The rear of a robot's elbow opens onto a greased gear, with a hollow shaft passing out through it. This part closes the opening round the shaft. Distances are from the housing's rear face, outward positive.

- Housing: 140 mm across, bore 122 mm and 6 mm deep, six M4 threads 9 mm deep on a 130 mm circle.
- Shaft: 65 mm land from −22 to +17, turning ±190° at up to 430°/s.
- Seal: a 65 × 80 × 8 mm lip seal, which this part holds concentric with the shaft.
- Inside, a nut 85 mm across begins at −27.
- Grease must be filled, and air let out, with the cap on.
- No outside load; dust and spatter.
- Quantity: 200 a year.

All that matters here is round and shares one axis, so I turn it from 6061. It carries no load worth steel's weight at the end of an arm.

A spigot of 121.85 mm, 5 mm long, centres it in the housing's bore without touching the bottom. The flange is 7 mm thick and matches the housing's 140 mm. Anaerobic sealant between its face and the housing's keeps the grease in, so it has no groove for a ring. The seal sits in an 80 mm seat, 8 mm deep, in a boss that ends at 15 mm. The shaft's land runs to 17 mm, so the lip is always on it. Behind the seal a lip of 72 mm bore stops it and clears the shaft by 3.5 mm.

Six 4.5 mm holes take the screws. Two M5 threads, opposite each other on a 113 mm circle, go through flange and spigot: one fills grease, the other vents.

CAD program (CadQuery, mm):

```python
"""Rear cap."""

import cadquery as cq

WIDE_SLIP = 0.15
J4_HOUSING_D = 140
CAP_SCREWS_D = 130
SPIGOT_D = 122 - WIDE_SLIP
EDGE = 1

# (diameter, height) around the section, with its outer edges broken
REAR_CAP = [
    (SPIGOT_D - 2 * EDGE, -5),
    (SPIGOT_D, -5 + EDGE),
    (SPIGOT_D, 0),
    (J4_HOUSING_D - 2 * EDGE, 0),
    (J4_HOUSING_D, EDGE),
    (J4_HOUSING_D, 7 - EDGE),
    (J4_HOUSING_D - 2 * EDGE, 7),
    (104, 7),
    (104, 15 - EDGE),
    (104 - 2 * EDGE, 15),
    (80 + 2 * EDGE, 15),
    (80, 15 - EDGE),
    (80, 7),
    (72 + 2 * EDGE, 7),
    (72, 7 - EDGE),
    (72, 2 + EDGE),
    (72 + 2 * EDGE, 2),
    (100, 2),
    (100, -5 + EDGE),
    (100 + 2 * EDGE, -5),
]

cap = (
    cq.Workplane("XZ")
    .polyline([(d / 2, z) for d, z in REAR_CAP])
    .close()
    .revolve(360, (0, 0), (0, 1))
)

# M4 clearance holes
cap = (
    cap.copyWorkplane(cq.Workplane("XY", origin=(0, 0, 7)))
    .polarArray(CAP_SCREWS_D / 2, 0, 360, 6)
    .hole(4.5)
)

# M5 inlet and vent
cap = (
    cap.copyWorkplane(cq.Workplane("XY", origin=(0, 0, 7)))
    .polarArray(113 / 2, 90, 360, 2)
    .hole(5)
)

result = cap
```
